A robot's forearm turns about its own axis in one crossed roller bearing. We need the fixed ring that holds this bearing and its seal at the front of the elbow. Positions are along the forearm axis, from the elbow pivot.

- It stands on a flat face at 212. M6 screws pass through that face on a 136 mm circle, at 15, 65, 115, 165, 220 and 320° from horizontal.
- Bearing: 80 × 120 × 16, rear face at 227.5. Its outer ring may come up to 0.10 mm narrower. A loose spacer fills the way behind it and centres our ring on the reducer. The spacer is Ø120 up to 220 and Ø117 from there on, where holes let the grease through; its length is ground to suit. The outer ring must be clamped.
- Shaft seal: 90 × 110 × 8, ahead of the bearing.
- The forearm's flange, Ø150, turns from 255.5 onward.
- Moment through the bearing: 170 N m at rest, 700 at worst.
- Grease enters at 223.5, 40° above horizontal, through an M10×1 plug. A Ø5 gauge pin, 8 deep, needs a hole at 225, on the horizontal.
- IP54. 300 a year, carried by the arm's upper drives, so weight counts.

It is a ring with all its fits on one axis, so it is turned from 6061 tube. Aluminium keeps weight off the elbow, and the part is painted.

The bore is Ø120 up to a shoulder at 243.48. A bearing of full width would end at 243.5, so tightening the screws nips the outer ring by 0.02 mm against the spacer. One that is 0.10 mm narrow would lie 0.08 mm loose. Each bearing and ring is therefore measured, and the spacer, which comes with 0.3 mm of stock, is ground to leave a nip of 0.01 to 0.03 mm. Ahead of it is the seal's seat, Ø110, and the ring ends at 254, 1.5 mm short of the turning flange.

Outside it is Ø162 at the back and Ø152 from 238 on. The screw heads bear at 238, in counterbores that leave 2.5 mm of wall outside them. At 700 N m the most loaded screw sees about 3.5 kN, which an M6 of class 12.9 holds.

At the back the wall is 21 mm thick, enough for the M10 grease thread with a 4 mm passage behind it, and for the gauge hole.

The model, in build123d:

```python
"""J4 nose. Holds the output bearing and the seal of the forearm; z runs along the forearm's axis from the elbow pivot, and x is horizontal."""

import math
from collections import namedtuple
from build123d import *

RING_NIP = 0.02
GAUGE_D, GAUGE_DEPTH = 5, 8  # reamed holes for the pins of the mastering gauges
PLUG_M, PLUG_PITCH = 10, 1  # grease ports
Thread = namedtuple("Thread", "pitch drill clear spot head key")
METRIC = {3: Thread(0.5, 2.5, 3.4, 6.5, 5.5, 2.5), 4: Thread(0.7, 3.3, 4.5, 8, 7, 3), 5: Thread(0.8, 4.2, 5.5, 10, 8.5, 4), 6: Thread(1, 5, 6.6, 11, 10, 5),
          8: Thread(1.25, 6.8, 9, 15, 13, 6), 10: Thread(1.5, 8.5, 11, 18, 16, 8), 12: Thread(1.75, 10.2, 13.5, 20, 18, 10), 16: Thread(2, 14, 18, 26, 24, 14)}
Reducer = namedtuple("Reducer", "flange flange_t body body_h spigot spigot_h out out_h pcd holes screw out_screw")
J4_REDUCER = Reducer(110, 9, 76, 9, 90, 27.5, 88, 15.5, 102, 12, 4, 5)  # it has no output bearing of its own
Bearing = namedtuple("Bearing", "bore outside width")
J4_BEARING = Bearing(80, 120, 16)
Seal = namedtuple("Seal", "bore outside width")
J4_SEAL = Seal(90, 110, 8)
J4_SEAT = 212
BARREL_R = 76
J4_FILL_X = 223.5
J4_FILL_ANGLE = 40
J4_GAUGE_X = (225, 277)
NOSE_R, NOSE_STEP, NOSE_FRONT, NOSE_PCD = 81, 238, 254, 136


def top(z, x=0, y=0):
    return Plane((x, y, z), (1, 0, 0), (0, 0, 1))


def front(x, y=0, z=0):
    return Plane((x, y, z), (0, 1, 0), (1, 0, 0))


def polar(r, angle):
    return r * math.cos(math.radians(angle)), r * math.sin(math.radians(angle))


def radial(plane, r, angle):
    """Looks outward from the plane's normal, at that radius and angle; its X runs round the axis."""
    way = lambda turn: plane.from_local_coords(Vector(*polar(1, turn))) - plane.origin
    return Plane(plane.origin + way(angle) * r, way(angle + 90), way(angle))


def on(plane, spots):
    return [plane.from_local_coords(Vector(*spot)) for spot in spots]


def places(plane, points):
    """Where the points fall on the plane, each as a place that looks the plane's way."""
    return [plane.location * Pos(p.X, p.Y) for p in (plane.to_local_coords(Vector(q)) for q in points)]


def outline(points, r=0):
    """A polygon with round corners; a third number gives a corner its own radius."""
    edges, ends = [], []
    for before, here, after in zip([points[-1], *points], points, [*points[1:], points[0]]):
        p, radius = Vector(*here[:2]), here[2] if len(here) > 2 else r
        u, v = (Vector(*before[:2]) - p).normalized(), (Vector(*after[:2]) - p).normalized()
        half = math.radians(u.get_angle(v)) / 2
        ends.append((p + u * (radius / math.tan(half)), p + v * (radius / math.tan(half))))
        if radius:
            edges.append(Edge.make_three_point_arc(ends[-1][0], p + (u + v).normalized() * (radius / math.sin(half) - radius), ends[-1][1]))
    edges += [Edge.make_line(a[1], b[0]) for a, b in zip(ends, [*ends[1:], ends[0]]) if (a[1] - b[0]).length > 1e-6]
    return upright(Face(Wire(edges)))


def upright(face):
    return face if face.normal_at().Z > 0 else -face


def spun(plane, profile, r=0):
    """A profile of (radius, height) or (radius, height, corner radius), revolved about the plane's normal."""
    return Solid.revolve(Plane.XZ * outline(profile, r), 360, Axis.Z).moved(plane.location)


def cut(*shapes):
    add(list(shapes), mode=Mode.SUBTRACT)


def drilled(plane, points, m, depth, sunk=0, spot=None):
    """Clearance holes for screws whose heads bear on the plane; sunk: how high the counterbore rises."""
    r, s = METRIC[m].clear / 2, (spot or METRIC[m].spot) / 2
    hole = spun(Plane.XY, [(0, -depth - 0.5 - 0.364 * r), (r, -depth - 0.5), *([(r, 0), (s, 0), (s, sunk), (0, sunk)] if sunk else [(r, 1), (0, 1)])])
    cut(*[hole.moved(place) for place in places(plane, points)])


def tapped(plane, points, m, depth, pitch=None, pilot=None, over=1):
    """Threads of that depth; the tap drill runs on for three pitches, or to pilot."""
    r = (m - pitch if pitch else METRIC[m].drill) / 2
    deep = pilot or depth + 3 * (pitch or METRIC[m].pitch)
    hole = spun(Plane.XY, [(0, -deep - 0.364 * r), (r, -deep), (r, -depth), (m / 2, -depth), (m / 2, over), (0, over)])
    cut(*[hole.moved(place) for place in places(plane, points)])


def reamed(plane, points, d, depth):
    hole = spun(Plane.XY, [(0, -depth - 0.182 * d), (d / 2, -depth), (d / 2, 1), (0, 1)])
    cut(*[hole.moved(place) for place in places(plane, points)])


def pierced(plane, points, d, depth):
    """Plain drilled passages."""
    hole = spun(Plane.XY, [(0, -depth - 0.182 * d), (d / 2, -depth), (d / 2, 1), (0, 1)])
    cut(*[hole.moved(place) for place in places(plane, points)])


def gauge_hole(plane):
    reamed(plane, [plane.origin], GAUGE_D, GAUGE_DEPTH)


def grease_port(plane, points, pilot):
    tapped(plane, points, PLUG_M, 10, PLUG_PITCH, pilot=pilot)


def turned(plane, outside, inside):
    """A turned body: both profiles are (diameter, height), from the lower end to the upper."""
    add(spun(plane, [(d / 2, h) for d, h in outside + inside[::-1]]))


J4_FILL = radial(top(J4_FILL_X), NOSE_R, J4_FILL_ANGLE)
NOSE_SCREWS = on(front(0), [polar(NOSE_PCD / 2, a) for a in (15, 65, 115, 165, 220, 320)])
J4_OUT_X = J4_SEAT + J4_REDUCER.out_h
J4_SHOULDER_X = J4_OUT_X + J4_BEARING.width - RING_NIP

seat, seal, stop = J4_BEARING.outside, J4_SEAL.outside, NOSE_FRONT - J4_SEAL.width
with BuildPart() as nose:
    turned(Plane.XY, [(2 * NOSE_R, J4_SEAT), (2 * NOSE_R, NOSE_STEP - 3), (2 * NOSE_R - 6, NOSE_STEP), (2 * BARREL_R, NOSE_STEP), (2 * BARREL_R, NOSE_FRONT - 1.5), (2 * BARREL_R - 3, NOSE_FRONT)],
           [(seat + 1.6, J4_SEAT), (seat, J4_SEAT + 0.8), (seat, J4_SHOULDER_X), (seal - 4, J4_SHOULDER_X), (seal - 4, stop), (seal, stop), (seal, NOSE_FRONT - 1.5), (seal + 1, NOSE_FRONT)])
    drilled(top(NOSE_STEP), [(p.Y, p.Z, 0) for p in NOSE_SCREWS], 6, NOSE_STEP - J4_SEAT, sunk=NOSE_FRONT - NOSE_STEP + 1)
    grease_port(J4_FILL, [J4_FILL.origin], 13)  # inlet
    pierced(J4_FILL, [J4_FILL.origin], 4, NOSE_R - seat / 2 + 1)
    gauge_hole(radial(top(J4_GAUGE_X[0]), NOSE_R, 0))

result = nose.part
```
